Design the floor plate of a drone's frame: 100 a year, as light as possible. A hard landing pushes about 720 N up each leg. Datum: aircraft centre, x right, y rear, mm.

- Walls, with 20 mm tabs: x ±205 (2 thick; y −200/−135/−70/75); x ±69.75 (1.5; y −200/−90/20); y 52.75 (1.5; x ±40/±150). Webs (1.5) square to bearings 60° and 120° at radius 207.25, tabs 50 and 96 outboard.
- Front plate (3 thick), rear face at y −240, slots at x ±35/±170; screw tips at x ±75.5/±137.5/±199.5.
- M4: arm sockets' plates at radius 213, ±26 across bearings 0°/120°, ±24 across 60°/180°; front sockets' blocks (±213.3, −225.7); legs (±196, ±95/±109); cargo rails (±144, −208/−110/12/62/129.5); hangers (158.8, −155/−135), (−161.8, −166/−146); camera (±60, 64/196); parachute (±50, −33/3).
- M3: (±105.5/±169.5, −215/15); (±84, 68/168); (±44, −212/−118); (±116, 76/124).
- Camera lead: (−32, 186), through a grommet in the shell below, whose 12 mm flange stands up into the deck.
- Leg uprights: 12 wide, 2 outside x ±206 at y ±102, root radius 6.5.

Nearly everything here is a hole or slot in one plane, so the deck is one laser-cut sheet of 6061-T6, 2 mm thick. No bends means the walls' slots stay true to each other.

Slots are 20.4 mm long for the 20 mm tabs, which leaves 0.2 mm at each end for glue. The outer walls stand right at the deck's edge, where a slot would be open, so small ears reach 4 mm beyond the wall and close it. The deck has four tabs of its own for the front plate.

Windows remove metal between the screw lines. The strips left between them tie the walls and sockets together. A 78 mm hole lightens the deck under the parachute, inside its four screws.

Notches 4.5 mm deep and 14 mm wide clear the root radii of the leg uprights. Half-round notches at the front edge clear the screw tips. Holes are 4.5 mm for M4 and 3.4 mm for M3.

The model, in CadQuery:

```python
"""Lower deck."""

import math
import cadquery as cq

ARM_HEIGHT = 437  # the plane of the arm roots, over the ground
MOTOR_CIRCLE_R = 825
ARM_L = 492  # collar face to motor axis
FRONT_TOE = 17.5  # the front arms, off the centre line
ROTORS = [(300, 270 + FRONT_TOE, 1, 306), (0, 0, -1, 6), (60, 60, 1, 71), (120, 120, -1, 120), (180, 180, 1, 171), (240, 270 - FRONT_TOE, -1, 285)]
RADIAL, FRONT = (1, 2, 3, 4), (0, 5)  # which rotors have radial arms, and which start beside the bays
SKIN = 1.5
BELLY_Z = -71
CHUTE_Y = -15
CHUTE_SCREW_PITCH = (100, 36)
PLATE_T, WEB_T, FACE_T, OUTER_WALL_T = 2, 1.5, 3, 2
LOWER_Z = BELLY_Z + SKIN  # underside of the lower deck
DECK_FRONT_Y, OUTER_WALL_X, INNER_WALL_X, BULKHEAD_Y, WALL_END_Y = -240, 204, 69, 52, 130
DECK_HALF_W = OUTER_WALL_X + OUTER_WALL_T
DECK = [(DECK_HALF_W, DECK_FRONT_Y), (DECK_HALF_W, -48), (220, -34), (220, 34), (DECK_HALF_W, 48), (DECK_HALF_W, 135), (80, 208)]
TAB_L = 20
TAB_PLAY = 0.2
EAR_W = 4
WINDOW_R = 8
TIP_NOTCH_D = 5
CHUTE_WINDOW_D = 78
OUTER_TABS, INNER_TABS, BULKHEAD_TABS, FACE_TABS = (-200, -135, -70, 75), (-200, -90, 20), (-150, -40, 40, 150), (-170, -35, 35, 170)
QUARTER_TABS = (50, 96)
LOWER_WINDOWS = [(82, 132, -200, -122), (82, 132, -100, 0), (156, 194, -60, 0), (142, 194, -198, -174), (78, 196, 25, 42), (132, 184, 74, 116), (60, 104, 80, 156)]
LOWER_SPINE_WINDOWS = [(-36, 36, -228, -110), (-58, 58, -98, -62), (-48, 48, 66, 168), (-58, 58, 32, 44)]
ROOT_R = 208
ROOT_T = 10
ROOT_SCREW_X = {1: 24, -1: 26}
BLOCK_FACE = -28
BLOCK_T = 12
BLOCK_TAP_X = -43
BAY_X = 137.5
PACK_PITCH = 64
LUG_X = (-62, 0, 62)
LUG_Z = (-67.5, 58)
RAIL_Y = -100
RAIL_SCREW_PITCH = 230
TRACK = 660
LEG_Y = 102
SPLAY = 22
BUFFER_D = 32
SKID_Z = BUFFER_D / 2 - ARM_HEIGHT
BRACKET_SCREW_X = 8
BRACKET_SCREW_Y = 7
UPRIGHT_W = 12
UPRIGHT_GAP = 2
UPRIGHT_R = 6.5
LEG_TOP_X = TRACK / 2 - (LOWER_Z - SKID_Z) * math.tan(math.radians(SPLAY))
SLIDE_X = 144
SLIDE_WALL = 1.5
SLIDE_SCREW_Y = (-208, -110, 12, 62)
RUNNER_WINGS = (-9, 6)
RUNNER_TO = 125
SLIDE_PLAY = 0.5
HEAD_PLAY = 0.8
STOP_D = 10
STOP_SQUEEZE = 0.5
STOP_Y = RUNNER_TO + STOP_D / 2 - STOP_SQUEEZE
PLUNGER_Y = -145
TARGET_Y = -156
HANGER_T = 12
HANGER_SCREW_PITCH = 20
TAIL_SCREW_X = 60
TAIL_SCREW_Y = (64, 196)
COMPUTER_Y = -165
COMPUTER_PITCH = (88, 94)
CONVERTER_AT = (116, 100)
CONVERTER_PITCH = 48
CAMERA_PORT_X = -32
BOARD_Y = 118
BOARD_PITCH = (168, 100)
TAIL_GROMMET = (CAMERA_PORT_X, 186)
GROMMET = (8, 5, 12, 1.8)
M3_CLEAR = 3.4
M4_CLEAR = 4.5
SIDES = (1, -1)


def sin(angle):
    return math.sin(math.radians(angle))


def cos(angle):
    return math.cos(math.radians(angle))


def mirrored(points):
    """The right half of a figure, then its left half."""
    return [*points, *((-x, y) for x, y in reversed(points))]


def grid(pitch_x, pitch_y, x=0, y=0):
    return [(x + i * pitch_x / 2, y + j * pitch_y / 2) for i in SIDES for j in SIDES]


def both_sides(windows):
    return [*windows, *((-right, -left, low, high) for left, right, low, high in windows)]


def turned(x, y, angle):
    return x * cos(angle) - y * sin(angle), x * sin(angle) + y * cos(angle)


def root_point(k, x, y):
    """A point from the collar face of arm k: x runs out along the arm."""
    bearing, heading = ROTORS[k][:2]
    dx, dy = turned(x - ARM_L, y, heading)
    return MOTOR_CIRCLE_R * cos(bearing) + dx, MOTOR_CIRCLE_R * sin(bearing) + dy


def rounded_plate(width, height, radius):
    return cq.Workplane("XY").rect(width, height).extrude(PLATE_T).edges("|Z").fillet(radius)


PACK_X = [s * BAY_X + t * PACK_PITCH / 2 for s in (-1, 1) for t in (-1, 1)]
ROOT_SCREWS = [*(turned(ROOT_R + ROOT_T / 2, s * ROOT_SCREW_X[ROTORS[k][2]], ROTORS[k][1]) for k in RADIAL for s in SIDES),
               *(root_point(k, BLOCK_FACE - BLOCK_T / 2, s * BLOCK_TAP_X) for k, s in zip(FRONT, SIDES))]
QUARTER_BEARING, QUARTER_R = ROTORS[2][1], ROOT_R - WEB_T / 2
RAIL_SCREWS = [(x, RAIL_Y + s * RAIL_SCREW_PITCH / 2) for x in PACK_X for s in SIDES]
LEG_SCREWS = [(s * (LEG_TOP_X + BRACKET_SCREW_X), t * LEG_Y + u * BRACKET_SCREW_Y) for s in SIDES for t in SIDES for u in SIDES]
SLIDE_SCREWS, STOP_SCREWS = [(s * SLIDE_X, y) for y in SLIDE_SCREW_Y for s in SIDES], mirrored([(SLIDE_X, STOP_Y)])
SLIDE_LEFT, SLIDE_RIGHT = RUNNER_WINGS[0] - HEAD_PLAY, RUNNER_WINGS[1] + HEAD_PLAY  # the room in a rail
HANGER_AT = [(SLIDE_X + SLIDE_RIGHT + SLIDE_WALL + SLIDE_PLAY + HANGER_T / 2, PLUNGER_Y), (SLIDE_LEFT - SLIDE_X - SLIDE_WALL - SLIDE_PLAY - HANGER_T / 2, TARGET_Y)]
HANGER_SCREWS = [(x, y + s * HANGER_SCREW_PITCH / 2) for x, y in HANGER_AT for s in SIDES]
TAIL_SCREWS = [(s * TAIL_SCREW_X, y) for y in TAIL_SCREW_Y for s in SIDES]
CHUTE_SCREWS = grid(*CHUTE_SCREW_PITCH, y=CHUTE_Y)
BOARD_SCREWS = grid(*BOARD_PITCH, y=BOARD_Y)
UNIT_SCREWS = [*grid(*COMPUTER_PITCH, y=COMPUTER_Y), *grid(2 * CONVERTER_AT[0], CONVERTER_PITCH, y=CONVERTER_AT[1])]
BEZEL_SCREWS = [(s * BAY_X + x, z) for s in (-1, 1) for x in LUG_X for z in LUG_Z]


def deck_plate(windows, holes):
    slot, wall_x = TAB_L + 2 * TAB_PLAY, OUTER_WALL_X + OUTER_WALL_T / 2
    deck = (
        cq.Workplane("XY")
        .polyline(mirrored(DECK))
        .close()
        .extrude(PLATE_T)
        .edges("|Z")
        .filter(lambda e: e.Center().y > WALL_END_Y)
        .fillet(WINDOW_R)
        .pushPoints([(x, DECK_FRONT_Y) for x in FACE_TABS])
        .rect(TAB_L, 2 * FACE_T)
        .extrude(PLATE_T)
    )
    for (x, y), s in zip(ROOT_SCREWS[-2:], SIDES):  # ears for the front blocks
        ear = rounded_plate(TAB_L, BLOCK_T - 1, 3).translate((-s * EAR_W, 0, 0))
        deck = deck.union(ear.rotate((0, 0, 0), (0, 0, 1), s * FRONT_TOE).translate((x, y, 0)))

    outer_slots = [(s * wall_x, y) for s in SIDES for y in OUTER_TABS]
    for x, y in outer_slots:  # ears shut the outer walls' slots
        deck = deck.union(rounded_plate(OUTER_WALL_T + 2 * EAR_W, TAB_L + 2 * EAR_W, 3).translate((x, y, 0)))
    deck = (
        deck.pushPoints(outer_slots)
        .rect(OUTER_WALL_T + 2 * TAB_PLAY, slot)
        .cutBlind(PLATE_T)
        .pushPoints([(s * (INNER_WALL_X + WEB_T / 2), y) for s in SIDES for y in INNER_TABS])
        .rect(PLATE_T, slot)
        .cutBlind(PLATE_T)
        .pushPoints([(x, BULKHEAD_Y + WEB_T / 2) for x in BULKHEAD_TABS])
        .rect(slot, PLATE_T)
        .cutBlind(PLATE_T)
    )
    for s in SIDES:
        for at in QUARTER_TABS:
            x, y = turned(QUARTER_R, -at, QUARTER_BEARING)
            quarter_slot = cq.Workplane("XY").rect(slot, PLATE_T).extrude(PLATE_T)
            deck = deck.cut(quarter_slot.rotate((0, 0, 0), (0, 0, 1), s * (QUARTER_BEARING - 90)).translate((s * x, y, 0)))

    for left, right, low, high in windows:
        width, height = right - left, high - low
        window = rounded_plate(width, height, min(WINDOW_R, width / 3, height / 3))
        deck = deck.cut(window.translate(((left + right) / 2, (low + high) / 2, 0)))
    for d, points in holes.items():
        deck = deck.pushPoints(points).circle(d / 2).cutBlind(PLATE_T)
    return deck


holes = {M4_CLEAR: ROOT_SCREWS + CHUTE_SCREWS + LEG_SCREWS + SLIDE_SCREWS + STOP_SCREWS + HANGER_SCREWS + TAIL_SCREWS, M3_CLEAR: RAIL_SCREWS + BOARD_SCREWS + UNIT_SCREWS,
         GROMMET[2] + 2: [TAIL_GROMMET], CHUTE_WINDOW_D: [(0, CHUTE_Y)]}
result = (
    deck_plate(both_sides(LOWER_WINDOWS) + LOWER_SPINE_WINDOWS, holes)
    # room for the tips of the bay frames' screws
    .pushPoints([(x, DECK_FRONT_Y) for x, z in BEZEL_SCREWS if z < 0])
    .circle(TIP_NOTCH_D / 2)
    .cutBlind(PLATE_T)
    # and for the fillets of the leg brackets' uprights
    .pushPoints(grid(2 * DECK_HALF_W, 2 * LEG_Y))
    .rect(2 * (UPRIGHT_R - UPRIGHT_GAP), UPRIGHT_W + 2)
    .cutBlind(PLATE_T)
)
```
